Dusty air at 13 kPa below atmosphere passes from a floating brush housing into a removable dust container, and this part joins the two; 50,000 are needed a year. With y running rearward from the robot's axis and z up from the floor, the housing's duct ends at y 42.5 mm, 55 × 17 mm outside around a 52 × 14 mm bore whose floor is at z 25; a fixed wall from y 52.9 to 54.6 has an opening of 57 × 21.4 mm from z 22.8, and the container's face, with a 52 × 17 mm inlet from z 25, arrives at y 56. Duct, opening and inlet are all centred on x 6, with x running to the robot's left. The housing tilts about y −32, z 24, by 2.5° down and 4.5° up, and rests on the floor with only 3 N, so the joint must hardly resist it.

The duct's end moves 3.3 mm down and 5.9 mm up (74.5 mm from the pivot). The 3 N act under the brush, 47 mm from the pivot, so only 1.9 N are there to move it. That calls for very soft rubber: EPDM of 30 Shore A, pressed round a core from which it is stripped.

A cuff, 0.1 mm tight on each side, goes over the duct and is glued there, since so slight a stretch would not hold it. Behind it a single fold, 0.8 to 1 mm thick, takes up the motion. It stands 5 mm off the bore above and below but 10 mm at the sides, because the side walls are sheared by the tilt and need more length to give.

Left to itself, the fold does not stand the suction. At 13 kPa its crest is pushed in with about 0.06 N per mm of its length, which puts 0.035 N/mm end-on into each side wall; 10 mm long, 0.9 mm thick and with a modulus near 1.1 MPa, that wall buckles at 0.01 to 0.02 N/mm, and the fold is drawn into the bore. So a ring of 1.5 mm stainless spring wire, butt-welded and 69.5 × 24.5 mm outside, lies inside the crest and holds it out. Even if its corners gave no help, its long sides would bow in by only 0.4 mm under the 0.06 N/mm. With the crest held, the suction pulls on the walls instead of pushing them end-on. The ring weighs 2.4 g and rides up and down with the crest. Near full lift it costs softness: a free crest would flatten there from 25.5 to about 22 mm, but the ring keeps it at 24.5 mm, so the walls above and below must stretch by about a tenth. At 1.1 MPa and 0.9 mm that is 0.1 N/mm in walls some 55 mm wide, or several newtons against the lift, which press the brush harder on the floor. Up to half the lift, and on the way down, the ring hardly hinders. The first parts must show whether the upper half of the lift is soft enough; if it is not, the ring must be made lower. It goes in through the cuff, which stretches by 29% to pass it, before the cuff is glued to the duct. It is a piece of its own, bought as a wire form with corners of 6.5 mm outside radius. The model is the rubber alone, whose crest clears the wire by about 0.1 mm.

A neck between two thin flanges sits in the wall's opening, so the mouth stays put when the container is drawn out. A flared lip reaches 0.6 mm past the container's face and bends back on it to seal.

The model, in CadQuery:

```python
"""Bellows.  a cuff on the duct, a fold that takes up the float, a grommet that stays in the bay's wall, and a lip that the container bends back by 0.6."""

import cadquery as cq

DUCT_X, DUCT_Z, DUCT_W, DUCT_H, DUCT_END, INLET_H = 6, 32, 52, 14, 42.5, 17
GROMMET_WALL, GROMMET_NECK, GROMMET_RIM = (52.9, 54.6), 2.2, 3.8  # the chassis and the upper frame hold the bellows' mouth by its neck
BIN_FRONT = 56


def rect(x0, x1, y0, y1, corner):
    return (
        cq.Sketch()
        .push([((x0 + x1) / 2, (y0 + y1) / 2)])
        .rect(abs(x1 - x0), abs(y1 - y0))
        .reset()
        .vertices()
        .fillet(corner)
        .reset()
    )


def pad(sketch, y0, y1):
    return cq.Workplane("XZ", origin=(0, y0, 0)).placeSketch(sketch).extrude(y0 - y1)


def grommet_span(more):
    return DUCT_X - DUCT_W / 2 - more, DUCT_X + DUCT_W / 2 + more


def duct_outline(wall, height=DUCT_H, wider=0):
    floor = DUCT_Z - DUCT_H / 2
    return rect(*grommet_span(wall + wider), floor - wall, floor + height + wall, 2 + wall)


FOLD_WALL, FOLD_DEPTH, FOLD_WING, WING_WALL = 1.2, 5, 5, 0.7  # the fold is thin, and reaches further out at its sides, which the float shears
# a separate ring of 1.5 mm steel wire, 69.5 x 24.5 outside, lies in the fold's crest and holds it out against the suction
BELLOWS = [  # y, how far the bore and the skin stand off the duct's bore, that bore's height, and how much further the two stand off at the sides
    (DUCT_END - 3.5, 1.4, 1.4 + FOLD_WALL, DUCT_H, 0, WING_WALL), (DUCT_END, 1.4, 1.4 + FOLD_WALL, DUCT_H, 0, WING_WALL),
    (47.4, FOLD_DEPTH, FOLD_DEPTH + FOLD_WALL, (DUCT_H + INLET_H) / 2, FOLD_WING, FOLD_WING + WING_WALL), (GROMMET_WALL[0] - 1, 0.4, 0.4 + FOLD_WALL, INLET_H, 0, WING_WALL),
    (GROMMET_WALL[0], 0.4, 1.7, INLET_H, 0, 0), (GROMMET_WALL[1] + 0.9, 0.4, 1.7, INLET_H, 0, 0), (BIN_FRONT, 0.9, 2.2, INLET_H, 0, 0), (BIN_FRONT + 0.6, 1.5, 1.6, INLET_H, 0, 0)]


def bellows_skin(share):
    """Its bore (0) or its outside (1)."""
    between = lambda inner, outer: inner + share * (outer - inner)
    sections = [
        duct_outline(between(inner, outer), height, between(*sides)).moved(cq.Location(cq.Vector(0, 0, -y)))
        for y, inner, outer, height, *sides in BELLOWS
    ]
    return cq.Workplane("XZ").placeSketch(*sections).loft(ruled=True, clean=False)


front, back = GROMMET_WALL
part = bellows_skin(1).union(pad(duct_outline(GROMMET_NECK, INLET_H), front, back))
for y0, y1 in ((front - 1, front), (back, back + 0.9)):
    part = part.union(pad(duct_outline(GROMMET_RIM, INLET_H), y0, y1))

result = part.cut(bellows_skin(0), clean=False)
```
